Below the loading opening of a transport robot's cabinet, a projecting band carries two stop buttons and a status lamp. Thirty a year.

In mm; heights from the floor, distances ahead of the cabinet's front plane:
- Width 730. The side doors' edges are 12 behind the plane.
- Foot: a level flange, top at height 660, over a rail with M5 threads at x 0 and ±220, 17 behind the plane.
- Posts 30 square rise past both ends of that rail, at x ±333 to ±363, their fronts 2 behind the plane.
- Top: the cargo floor's front flange, its face 88 ahead, with M5 threads at x ±255, height 845.
- Totes pass at height 885. The covers above begin at 869.5.
- The closed hood rests at height 871, at x ±266, 78 ahead.
- Stop buttons: 22 barrels, 50 deep behind the panel, struck with up to 200 N.
- Lamp: boss 63 × 37, two studs 84 apart.
- Apart from the buttons' heads, nothing may stand more than 100 ahead.

The buttons need 50 mm behind the panel, and the floor's flange is 88 mm ahead, so the face stands 90 mm ahead with a 1.9 mm sheet resting on that flange.

From one laser-cut blank of 5052-H32 the brake folds a 22 mm top lip, the face, a sloping underside and a 26 mm foot lip on the rail. Both ends fold back to the doors and close the box. The corners have reliefs that reach 1 mm past the bends, so the folds don't tear.

The top is at 868 mm, below the tote's path and 3 mm under the hood's rest, which leaves room for rubber feet. The stop buttons are at x ±257, almost under the two upper screws. They lie 76 mm below these and 64 mm above the lower bend, so of a 200 N blow about 91 N passes into the floor's flange and 109 N through the underside into the foot. The lamp's window is 64 × 38 mm, in the middle. Three screws hold the foot. Cut edges are broken by 0.3 mm.

CAD program (build123d, mm):

```python
"""Control band. x is measured from the cabinet's middle and z from the floor; the cabinet's front plane is y = -425, and ahead is toward -y."""

from math import atan2, degrees, tan
from build123d import *

T_PANEL = 1.9
SEAM = 1
EDGE_BREAK, CORNER_RELIEF = 0.3, 1  # on the cut edges that a hand meets; the relief in a box corner reaches so far past its bends
HALF_W = 365
STUD_PITCH = 84  # the lamp's studs
CAB_FRONT = 425
DOOR_HALF = 413
BAND_FRONT = 515
BAND_LOW = 705
BAND_TOP = 868
BAND_STOP_X, BAND_STOP_Z, BAND_SCREW_X, BAND_SCREW_Z = 257, 769, 255, 845
LAMP_WINDOW, LAMP_Z = (64, 38), 758
PROFILE = 30
BAND_RAIL_Z = 643
FLANGE = 26
FLANGE_SCREW_X = (-220, 0, 220)
CLEAR = {3: 3.4, 4: 4.5, 5: 5.5, 6: 6.6, 8: 9}
STOP_HOLE = 22.3
RAIL_X, RAIL_Y = HALF_W - T_PANEL - PROFILE / 2, CAB_FRONT - T_PANEL - PROFILE / 2
INSIDE_HALF = RAIL_X - PROFILE / 2
FRONT_TOP = BAND_RAIL_Z + PROFILE / 2 + T_PANEL
UP = (0, 0, 1)
LEFT = (1, 0, 0)
FRONT = (0, -1, 0)
REAR = (0, 1, 0)
BOTH = (1, -1)
BELOW = (Align.CENTER, Align.CENTER, Align.MAX)


def at(x, y, z, way=UP):
    return Plane((x, y, z), x_dir=REAR if abs(way[0]) == 1 else LEFT, z_dir=way).location


def each(frames, places):
    return [frame * place for frame in frames for place in places]


TURNS = [Rot(0, 0, 0), Rot(0, 0, 180)]
SIDES = [turn * Pos(HALF_W, 0) * Rot(0, 0, 90) for turn in TURNS]
STUDS = [Pos(s * STUD_PITCH / 2, 0) for s in BOTH]
BAND_LIP_SCREWS = [at(x, -RAIL_Y, FRONT_TOP + T_PANEL) for x in FLANGE_SCREW_X]
BAND_SCREWS = [at(s * BAND_SCREW_X, -BAND_FRONT, BAND_SCREW_Z, FRONT) for s in BOTH]
DOOR_LAMP = at(0, 0, LAMP_Z, FRONT)
LAMPS = [at(0, -BAND_FRONT, LAMP_Z, FRONT), *each(SIDES, [DOOR_LAMP])]
BAND_STOPS = [at(s * BAND_STOP_X, -BAND_FRONT, BAND_STOP_Z, FRONT) for s in BOTH]


def section(plane, points, t, r=None):
    """Folded sheet seen along its bends. The points run along one face, with the metal on their left; r is the inside radius, or one for each bend."""
    points = [Vector(*p) for p in points]
    ways = [(b - a).normalized() for a, b in zip(points, points[1:])]
    lefts = [Vector(-w.Y, w.X) for w in ways]
    radii = r if isinstance(r, list) else [r or t] * len(points)
    with BuildSketch(plane) as sketch:
        with BuildLine():
            for off in (0, t):
                here = points[0] + lefts[0] * off
                for k, corner in enumerate(points[1:-1]):
                    turn = atan2(ways[k].cross(ways[k + 1]).Z, ways[k].dot(ways[k + 1]))
                    back = (radii[k] + t * (turn > 0)) * abs(tan(turn / 2))
                    start = corner - ways[k] * back + lefts[k] * off
                    Line(here, start)
                    here = corner + ways[k + 1] * back + lefts[k + 1] * off
                    TangentArc(start, here, tangent=ways[k])
                Line(here, points[-1] + lefts[-1] * off)
            Line(points[0], points[0] + lefts[0] * t)
            Line(points[-1], points[-1] + lefts[-1] * t)
        make_face()
    return sketch.sketch


def outline(plane, points):
    with BuildSketch(plane) as sketch:
        Polygon(*points, align=None)
    return sketch.sketch


def holes(places, d, depth):
    with Locations(*places):
        Cylinder(d / 2, depth, align=BELOW, mode=Mode.SUBTRACT)


def windows(places, size, r, depth):
    with BuildSketch(*[Plane(place) for place in places]) as sketch:
        RectangleRounded(*size[:2], r)
    extrude(sketch.sketch, -depth, mode=Mode.SUBTRACT)


def break_edges(t, size):
    """Brushed onto the cut edges of a folded cover, on both faces; round holes stay square. With size 0 the cover is as the laser and the brake leave it."""
    beside = {}
    for face in faces():
        for edge in face.edges():
            beside.setdefault(edge, []).append(face.normal_at(edge @ 0.5))
    square = [edge for edge, normals in beside.items() if len(normals) == 2 and abs(normals[0].dot(normals[1])) < 0.01]
    if size:
        chamfer([edge for edge in square if not edge.is_closed and round(edge.length, 3) != t], size)


def lamp_opening(place):
    windows([place], LAMP_WINDOW, 3, T_PANEL)
    holes(each([place], STUDS), 3, T_PANEL)  # clinch studs


edge = EDGE_BREAK

face, root, fold = -BAND_FRONT, 4 - CAB_FRONT, 2 * T_PANEL
relief = fold + CORNER_RELIEF
slope = (BAND_LOW - FRONT_TOP) / (root - face)
short = (-CAB_FRONT - 2, FRONT_TOP + 6 * slope)
nose = [(face + 22, BAND_TOP), (face, BAND_TOP), (face, BAND_LOW)]
with BuildPart() as band:
    extrude(section(Plane.YZ, [*nose, short], T_PANEL), HALF_W - fold, both=True)
    with BuildSketch(Plane.YZ.offset(HALF_W - relief), Plane.YZ.offset(-HALF_W + fold)):  # corner reliefs
        with Locations(Pos(face, BAND_TOP), Pos(face, BAND_LOW) * Rot(0, 0, -degrees(atan2(slope, 1)))):
            Rectangle(2 * relief, 3 * relief)
    extrude(amount=CORNER_RELIEF, mode=Mode.SUBTRACT)
    extrude(section(Plane.YZ, [*nose, (root, FRONT_TOP), (root + FLANGE, FRONT_TOP)], T_PANEL), INSIDE_HALF - 3, both=True)  # lip
    plan = [(-HALF_W, face + 10), (-HALF_W, face), (HALF_W, face), (HALF_W, face + 10)]
    extrude(section(Plane.XY.offset(BAND_LOW + relief), plan, T_PANEL), BAND_TOP - BAND_LOW - 2 * relief, dir=UP)
    back = -DOOR_HALF - SEAM
    end = [(face + relief, BAND_LOW - relief * slope), (-CAB_FRONT, FRONT_TOP + SEAM), (back, FRONT_TOP + SEAM), (back, BAND_TOP), (face + relief, BAND_TOP)]
    for x in (HALF_W - T_PANEL, -HALF_W):
        extrude(outline(Plane.YZ.offset(x), end), T_PANEL, dir=LEFT)
    lamp_opening(LAMPS[0])
    break_edges(T_PANEL, edge)
    holes(BAND_STOPS, STOP_HOLE, T_PANEL)
    holes(BAND_SCREWS + BAND_LIP_SCREWS, CLEAR[5], T_PANEL)

result = band.part
```
